This is the operating panel at the foot of a draw-out breaker's cradle, fixed to the front of a steel lip with M5 threads at (−136.5, 26.5), (139, 33) and (139, 14). Positions are in mm from the cradle's middle and the floor. At (0, 20) a 14.3 mm crank enters, and a 15 mm sleeve with a 19 mm shoulder must stop level with the lip. A 21 mm pointer knob on a 4.5 mm spindle turns at (−44, 20) and needs marks at 0, 55 and 80°, counted anticlockwise from 40° above due left, as seen from the front. A padlock slide, 4.8 thick and 28 high, passes at (48.5, 19); it ends 30 mm in front of the lip, and fingers pull it out another 14 mm for the padlock. The crank, folded out straight, is stowed shank first at (−100, 18): a 14.2 mm barrel with a 15.9 mm head, 8 long, to be gripped by fingers. The panel may stand 35 mm off the lip, and 50 high. A hand may lean on the crank with 250 N. Yearly need: 2000.

So many holes, recesses and marks in one panel call for moulding, and 2000 a year carry the tool. Glass-filled nylon takes the knocks.

The bar is a shell with 3 mm walls, open at the back, with 2.2 mm ribs. A tube with a 3 mm wall surrounds the crank hole and runs back to the lip, so a crank that is leaned on meets a tube, not the edge of a thin wall. Its bore tapers from 16.5 to 16.0 mm: the 15 mm sleeve passes, and the 19 mm shoulder stops.

The stowed crank's head lies in a recess 8 mm deep and 42 mm wide, flush with the face but open to fingers. The pointer has its own 22 mm recess, with three ticks sunk beside it.

Two round screw holes locate the right end. The left one is a slot with 3 mm of length to spare, because a moulding this long varies in shrinkage. The screw heads sit 22 mm deep, so short screws clamp only 8 mm of plastic.

CAD program (CadQuery, mm):

```python
"""Front bar. x and z are the brief's; y runs back from the bar's face, and the lip lies at y = 30."""

import math
import cadquery as cq


def polar(radius, angle, centre=(0, 0)):
    return centre[0] + radius * math.cos(math.radians(angle)), centre[1] + radius * math.sin(math.radians(angle))


def heading(p, q):
    return math.degrees(math.atan2(q[1] - p[1], q[0] - p[0]))


def meet(p, r, q, s, side):
    """The pin that joins an arm r about p to an arm s about q, left (1) or right (-1) of the line from p to q."""
    d = math.dist(p, q)
    return polar(r, heading(p, q) + side * math.degrees(math.acos((r * r + d * d - s * s) / (2 * r * d))), p)


T5 = 4.76
DRAFT = 0.5
SIDES = (-1, 1)
BASE_FRONT = 30
BAR_HALF, BAR_HIGH, BAR_STEP, BAR_RECESS = 148, 43, 5, 8
BAR_SCREWS, BAR_SLOT, BAR_EAR = ((-136.5, 26.5), (139, 33), (139, 14)), 3, (158, 12, 16)
BAR_SEAT, BAR_WALL, BAR_FACE_HALF, BAR_FACE_TOP = 22, 3, 124, 38
BAR_RECESSES, BAR_FIELD, BAR_POCKET = ((-120, -78), (23, 73)), (-75, -18), ((100, 16.5), (100, 22.5))
BAR_RIBS = (-68, -20, 83, 116)
POINTER, STOWAGE = (-44, 20), (-100, 18)
POINTER_SWING = 40
PADLOCK_X = 48.5
STROKE, TEST_STROKE = 46, 30
SCREW_Z = 20
CAM_PIVOT = (168, 108)
DRIVE_PIN = (174, 138)
FORK_ANGLE = heading(CAM_PIVOT, DRIVE_PIN)
DRIVE_R = 6
LOBE = (33.5, -18.6)
LOBE_R = 12
LOBE_TEST, LOBE_OUT = [heading(CAM_PIVOT, meet(CAM_PIVOT, math.hypot(*LOBE), (DRIVE_PIN[0] - out, DRIVE_PIN[1]), LOBE_R + DRIVE_R, -1)) for out in (TEST_STROKE, STROKE)]
LOBE_IN = FORK_ANGLE + heading((0, 0), LOBE)
CAM_SWING = LOBE_OUT - LOBE_IN
TEST_SHARE = (LOBE_TEST - LOBE_IN) / CAM_SWING


def rect(u0, u1, v0, v1, radius, top_radius=None):
    """A rectangle in (x, z) with rounded corners; the upper two may have their own radius."""
    corners = [cq.Vector(u, 0, v) for u, v in ((u0, v0), (u1, v0), (u1, v1), (u0, v1))]
    flat = cq.Wire.makePolygon(corners, close=True)
    for z, r in ((v0, radius), (v1, top_radius or radius)):
        flat = flat.fillet2D(r, [v for v in flat.Vertices() if abs(v.Z - z) < 1e-5])
    return flat


def rects(wide, high, *centres):
    return cq.Workplane("XZ").pushPoints(centres).rect(wide, high).vals()


def discs(across, *centres):
    return cq.Workplane("XZ").pushPoints(centres).circle(across / 2).vals()


def slot(wide, p, q):
    middle = ((p[0] + q[0]) / 2, (p[1] + q[1]) / 2)
    return cq.Workplane("XZ").pushPoints([middle]).slot2D(math.dist(p, q) + wide, wide, heading(p, q)).val()


def prism(start, end, *outlines, draft=0):
    """Extrudes outlines along Y. They are drawn in (x, z), and draft narrows them toward the end."""
    place, way = cq.Location(cq.Vector(0, start, 0)), cq.Vector(0, end - start, 0)
    return cq.Workplane("XZ").newObject([cq.Solid.extrudeLinear(flat.moved(place), [], way, draft) for flat in outlines])


def dish(depth, *outlines, draft):
    """Lofts outlines from the front face to a smaller floor with sharp corners."""
    inset, way = depth * math.tan(math.radians(draft)), cq.Location(cq.Vector(0, depth, 0))
    return cq.Workplane("XZ").newObject([cq.Solid.makeLoft([flat, flat.offset2D(-inset, "intersection")[0].moved(way)]) for flat in outlines])


def hollow(body, start, end, flat, draft=DRAFT, radius=0.75):
    """Cores a moulding out, and rounds the edge of its floor."""
    floor_edges = cq.selectors.BoxSelector((-200, end - 0.01, -10), (200, end + 0.01, 60))
    return body.cut(prism(start, end, flat, draft=draft)).edges(floor_edges).fillet(radius)


def bar_fixings(across):
    """Two round holes locate the bar's right end; the slot at the left takes up its shrinkage."""
    (x, z), *right = BAR_SCREWS
    return [slot(across, *[(x + s * BAR_SLOT / 2, z) for s in SIDES]), *discs(across, *right)]


crank, top, (ear_x, ear_y, ear_z) = (0, SCREW_Z), BAR_FACE_TOP - BAR_WALL, BAR_EAR
ticks = [180 + POINTER_SWING * (2 * share - 1) for share in (0, TEST_SHARE, 1)]
floor = BAR_RECESS + BAR_WALL

bar = prism(BASE_FRONT, BAR_STEP, rect(-BAR_HALF, BAR_HALF, 0, BAR_HIGH, 1, 5), draft=DRAFT)
bar = bar.union(prism(BASE_FRONT, ear_y, rect(BAR_FACE_HALF, ear_x, 0, ear_z, 2), draft=DRAFT))
bar = hollow(bar, BASE_FRONT, ear_y + BAR_WALL, rect(BAR_HALF, ear_x - BAR_WALL, BAR_WALL, ear_z - BAR_WALL, 1.5))
bar = bar.union(prism(BAR_STEP, 0, rect(-BAR_FACE_HALF, BAR_FACE_HALF, 0.5, BAR_FACE_TOP, 1), draft=3))
bar = hollow(bar, BASE_FRONT, BAR_STEP + BAR_WALL, rect(BAR_WALL - BAR_HALF, BAR_HALF - BAR_WALL, BAR_WALL, BAR_HIGH - BAR_WALL, 1.5, 2))  # a ribbed shell
bar = hollow(bar, BAR_STEP + BAR_WALL, BAR_WALL, rect(BAR_WALL - BAR_FACE_HALF, BAR_FACE_HALF - BAR_WALL, 4.2, top, 1.5), draft=3)

bar = (
    bar
    .union(prism(BAR_WALL, floor, *[rect(a - 2, b + 2, 2, top + 1, 1) for a, b in BAR_RECESSES], *discs(22 + 2 * BAR_WALL, POINTER), draft=DRAFT))
    .union(prism(BAR_WALL, BAR_SEAT + BAR_WALL, slot(13 + 2 * BAR_WALL, *BAR_POCKET), draft=DRAFT))
    .union(prism(BAR_STEP + BAR_WALL, BAR_SEAT + BAR_WALL, *bar_fixings(16.5), draft=DRAFT))
    .union(prism(BAR_SEAT, BASE_FRONT, *bar_fixings(9.5), draft=DRAFT))
    .union(prism(BAR_WALL, BASE_FRONT, *discs(22.5, crank), *discs(21, STOWAGE), *discs(12.5, POINTER), *rects(11, 35.5, (PADLOCK_X, 19.75)), draft=DRAFT))
    .union(prism(BAR_WALL, BASE_FRONT - 1, *rects(2.2, 35, *[(x, 19.5) for x in BAR_RIBS]), draft=DRAFT))
    .cut(dish(BAR_RECESS, *[rect(a, b, BAR_WALL, top - 0.5, 1) for a, b in BAR_RECESSES], draft=12))
    .cut(prism(0, 0.6, rect(*BAR_FIELD, BAR_WALL, top, 1)))
    .cut(prism(0, BAR_RECESS, *discs(22, POINTER), draft=DRAFT))
    .cut(prism(0, 1.1, *[slot(1.2, polar(12.2, a, POINTER), polar(14.5, a, POINTER)) for a in ticks]))  # connected, test, disconnected
    .cut(prism(0, BASE_FRONT, *discs(16.5, crank), *discs(15.1, STOWAGE), *discs(5.2, POINTER), *bar_fixings(6), *rects(T5 + 0.9, 28.9, (PADLOCK_X, SCREW_Z - 1)), draft=DRAFT))
    .cut(prism(0, BAR_SEAT, *bar_fixings(11), slot(13, *BAR_POCKET), draft=DRAFT))
)

result = bar
```
